A hollow pivot is needed for the inboard side of a robot's driven hip and knee joints, eight a year. With heights measured outward from the joint's middle plane, it carries the 40 mm bore of a bearing between 8.5 and 15.5 mm with up to 3.5 kN across it, and sits in a fixed cheek with a 44 mm bore and a 66.4 mm recess, 2 mm deep, whose floor is at 22.5 mm, under a ring with six M5 screws on a 54 mm circle. It also holds an encoder's magnet ring, 36 x 29 x 1.5 mm, with its inner face at 8.9 mm, and lets a 3.6 mm lead come in from the cheek's side, held in a rubber grip made for a 12 mm notch, and coil inside at a radius of 11 to 15 mm while the joint swings through 135 degrees.

The coil decides the bore: 15 mm of radius plus half a lead is 16.8 mm, so the bore is 35 mm across. Under the 40 mm bearing that leaves a 2.5 mm wall, and about 2 mm round the seat for the magnet ring. Spread over the bearing's width, 3.5 kN presses with only 3,500/(40 x 7) = 12.5 MPa, so 7075-T6 will do and steel isn't needed.

The journal is 0.01 mm under size and slides in the bearing by hand. Its shoulder starts 0.2 mm beyond the bearing, as end play. A 43.96 mm plug centres the shaft in the cheek, and a flange 66 mm across and 2.2 mm thick stands proud of the recess where the ring clamps it.

A notch 12 mm wide through plug and flange lets the lead in. It lies midway between two screw holes. Journal, plug and bore are turned in one chucking, so they run true; the holes and notch are milled.

The model, in build123d:

```python
"""Joint shaft. Hollow journal in the inner cheek, a sliding fit. It carries the joint encoder's magnet ring; the lead coils in its bore and leaves by the notch."""

import math
from build123d import *

CLEAR = {2.5: 2.9, 3: 3.4, 4: 4.5, 5: 5.5, 6: 6.6}
LEAD_IN = 0.5
SLIP = 0.01
CASE_W = 49
CASE_GAP = 32
CASE_BORE = 44
FLANGE_D = 66
RECESS_DEPTH = 2
FLANGE_T, END_PLAY = 2.2, 0.2  # the flanges stand proud of the cheeks, so that the rings clamp them; the inner bearing has end play
RING_PCD = 54
DRUM_HALF = 15.5
MAIN_BEARING = (40, 52, 7)
BEARING_Z = DRUM_HALF - MAIN_BEARING[2]
ANGLE_RING = (36, 29, 1.5)
ANGLE_RING_Z = 8.9
SHAFT_BORE = 35
SHAFT_NOTCH = 12
UP = (0, 0, 1)
DOWN = (0, 0, -1)
ON_BASE = (Align.CENTER, Align.CENTER, Align.MIN)


def polar(r, angle):
    return r * math.cos(math.radians(angle)), r * math.sin(math.radians(angle))


def circle_of(pcd, count, start=0):
    return [polar(pcd / 2, start + 360 * k / count) for k in range(count)]


def at(points, z):
    return [(x, y, z) for x, y in points]


def span(x0, x1, y0, y1, r=0, mode=Mode.ADD):
    with Locations(((x0 + x1) / 2, (y0 + y1) / 2)):
        if r:
            RectangleRounded(abs(x1 - x0), abs(y1 - y0), r, mode=mode)
        else:
            Rectangle(abs(x1 - x0), abs(y1 - y0), mode=mode)


def outline(*points, mode=Mode.ADD):
    area = sum(a[0] * b[1] - a[1] * b[0] for a, b in zip(points, points[1:] + points[:1]))
    Polygon(*(points if area > 0 else points[::-1]), align=None, mode=mode)


def hole(points, way, d, depth):
    with Locations(*[Plane(p, z_dir=way) for p in points]):
        Cylinder(d / 2, depth, align=ON_BASE, mode=Mode.SUBTRACT)


def half_section(*points):
    with BuildSketch(Plane.XZ) as section:
        outline(*points)
    return section.sketch


PLUG_R, FLANGE_Z = CASE_BORE / 2 - 0.02, CASE_W / 2 - RECESS_DEPTH
FLANGE_TOP, SHAFT_SHOULDER = FLANGE_Z + FLANGE_T, DRUM_HALF + END_PLAY
JOURNAL_R, NOTCH_Z = (MAIN_BEARING[0] - SLIP) / 2, CASE_GAP / 2 + 0.5
RING_SEAT = (ANGLE_RING[0] + 0.05, ANGLE_RING_Z + ANGLE_RING[2] - BEARING_Z)


def flange_profile(r, shoulder):
    """From a pilot or journal of radius r over the plug for the cheek's bore to the rim of the flange."""
    return [(r, shoulder), (PLUG_R - LEAD_IN, shoulder), (PLUG_R, shoulder + LEAD_IN), (PLUG_R, FLANGE_Z), (FLANGE_D / 2, FLANGE_Z), (FLANGE_D / 2, FLANGE_TOP)]


with BuildPart() as shaft:
    revolve(half_section((SHAFT_BORE / 2, BEARING_Z), (JOURNAL_R - LEAD_IN, BEARING_Z), (JOURNAL_R, BEARING_Z + LEAD_IN), *flange_profile(JOURNAL_R, SHAFT_SHOULDER),
                         (SHAFT_BORE / 2, FLANGE_TOP)), Axis.Z)
    hole([(0, 0, BEARING_Z)], UP, *RING_SEAT)
    hole(at(circle_of(RING_PCD, 6, 30), FLANGE_TOP), DOWN, CLEAR[5], FLANGE_T)
    with BuildSketch(Plane.XY.offset(NOTCH_Z)):
        span(0, FLANGE_D, -SHAFT_NOTCH / 2, SHAFT_NOTCH / 2)
    extrude(amount=CASE_W / 2, mode=Mode.SUBTRACT)

result = shaft.part
```
